- Carries the moving end of an energy chain on a lift carriage that travels at 150 mm/s.
- Datum: midway between two M3 threads, 9 mm apart one above the other, in the right-hand edge of the 10 mm thick carriage plate.
- The chain's end bracket is 18 deep, 26 wide and 22 high. Its front face lies 61 behind the datum, with two M3 threads at datum height, 37 and 55 out from the plate's edge.
- From 25 behind the datum forward, a fixed panel runs 5 mm outside the plate's edge. Screw heads must clear it too.
- Guide blocks run just inside the edge.
- Weight of chain and leads: about 10 N.
- Indoors; 100 a year.

The bracket has to slip through a 5 mm gap and then reach sideways to the chain. A single L of 2 mm steel does this: one leg lies flat on the plate's edge and runs back past the guide blocks, the other turns out across the front of the chain's end. With 1.7 mm button heads it fills 3.7 mm of the gap.

Both legs stand upright, 18 mm high, so the chain's weight meets the strip edge-on. Bending over 70 mm gives 10 x 70 / (2 x 18² / 6) = 6.5 MPa. The sideways offset of 46 mm twists the long leg: 3 x 460 / (18 x 2²) = 19 MPa. Both are small for mild steel.

Four plain holes and one bend of 2 mm inside radius complete it. It is laser-cut, bent, tumbled and zinc plated.

The model, in build123d:

```python
"""Chain arm. x forward, y left, z up; the brief's datum lies at (45, -56, -8.5)."""

import math
from build123d import *

SPINE_FACE = 12
RAIL_H = 28
CARRIAGE_X = SPINE_FACE + RAIL_H
CARRIAGE_T = 10
CARRIAGE_HALF = 56
CHAIN_Y = -102
CHAIN_X = -25
CHAIN_R = 55
CHAIN_Z = 1030
CLEAR = {2: 2.4, 2.5: 2.9, 3: 3.4, 4: 4.5, 5: 5.5, 6: 6.6, 8: 9}  # ISO 273
FORE = (1, 0, 0)
RIGHT = (0, -1, 0)
CUT = Mode.SUBTRACT
HANGING = (Align.CENTER, Align.CENTER, Align.MAX)


def sin(degrees):
    return math.sin(math.radians(degrees))


def tan(degrees):
    return math.tan(math.radians(degrees))


def level(z):
    return Plane.XY.offset(z)


def outline(plane, corners):
    """A polygon of corners (u, v), or (u, v, radius) where they are rounded."""
    points, turns = [Vector(c[0], c[1]) for c in corners], []
    for k, (corner, p) in enumerate(zip(corners, points)):
        r = corner[2] if len(corner) > 2 else 0
        back, on = (points[k - 1] - p).normalized(), (points[(k + 1) % len(points)] - p).normalized()
        half = back.get_angle(on) / 2
        turns.append((p + back * (r / tan(half)), p + (back + on).normalized() * (r / sin(half) - r), p + on * (r / tan(half))) if r else (p,))
    with BuildSketch(plane) as sketch:
        with BuildLine():
            for before, turn in zip(turns[-1:] + turns, turns):
                if (turn[0] - before[-1]).length > 1e-6:
                    Line(before[-1], turn[0])
                if len(turn) > 1:
                    ThreePointArc(*turn)
        make_face()
    return sketch.sketch


def shifted(corners, by, closed=True):
    """The corners moved to the left of their run: inward on an anticlockwise outline."""
    points, out = [Vector(c[0], c[1]) for c in corners], []
    for k, (corner, p) in enumerate(zip(corners, points)):
        a, b = (p - points[k - 1]).normalized(), (points[(k + 1) % len(points)] - p).normalized()
        a, b = (b if k == 0 and not closed else a), (a if k == len(points) - 1 and not closed else b)
        q = p + Vector(-a.Y - b.Y, a.X + b.X) * (by / (1 + a.dot(b)))
        r = corner[2] if len(corner) > 2 else 0
        out.append((q.X, q.Y, max(r - math.copysign(1, a.cross(b).Z) * by, 0) if r else 0))
    return out


def bent(plane, path, thickness, *radii):
    """The section of bent sheet: one face follows the path, the metal lies to its left; radii are inside radii."""
    face = [path[0]]
    for a, p, b, r in zip(path, path[1:], path[2:], radii * len(path)):
        left = (p[0] - a[0]) * (b[1] - p[1]) > (p[1] - a[1]) * (b[0] - p[0])
        face.append((*p, r + thickness * left))
    face.append(path[-1])
    return outline(plane, face + shifted(face, thickness, closed=False)[::-1])


def seats(way, points, z=None):
    """Places of holes or screws on a face that looks that way."""
    return [Plane(p if z is None else (*p, z), z_dir=way).location for p in points]


def within(frame, places):
    return [frame * place for place in places]


def sunk(places, depth):
    return [place * Pos(0, 0, -depth) for place in places]


def drill(places, d, depth):
    """Plain holes; one at a screw's own diameter is tapped, one at a dowel's is reamed."""
    with Locations(*places):
        Cylinder(d / 2, depth, align=HANGING, mode=CUT)


CARRIAGE_FACE = CARRIAGE_X + CARRIAGE_T
CHAIN_ARM_SEATS = seats(RIGHT, [(CARRIAGE_X + CARRIAGE_T / 2, -CARRIAGE_HALF, z) for z in (-13, -4)])
CHAIN_END = (18, 26, 22)
CHAIN_END_HOLES = seats(FORE, [(CHAIN_END[0] / 2, y, 0) for y in (-9, 9)])
CHAIN_ENDS_AT = (Pos(CHAIN_X, CHAIN_Y, -8.5), Pos(CHAIN_X - 2 * CHAIN_R, CHAIN_Y, CHAIN_Z))

x = CHAIN_X + CHAIN_END[0] / 2
with BuildPart() as arm:
    extrude(bent(level(-17.5), [(CARRIAGE_FACE, -CARRIAGE_HALF), (x, -CARRIAGE_HALF), (x, CHAIN_Y - 15)], 2, 2), 18)
    drill(sunk(CHAIN_ARM_SEATS, -2), CLEAR[3], 2)
    drill(sunk(within(CHAIN_ENDS_AT[0], CHAIN_END_HOLES), -2), CLEAR[3], 2)

result = arm.part
```
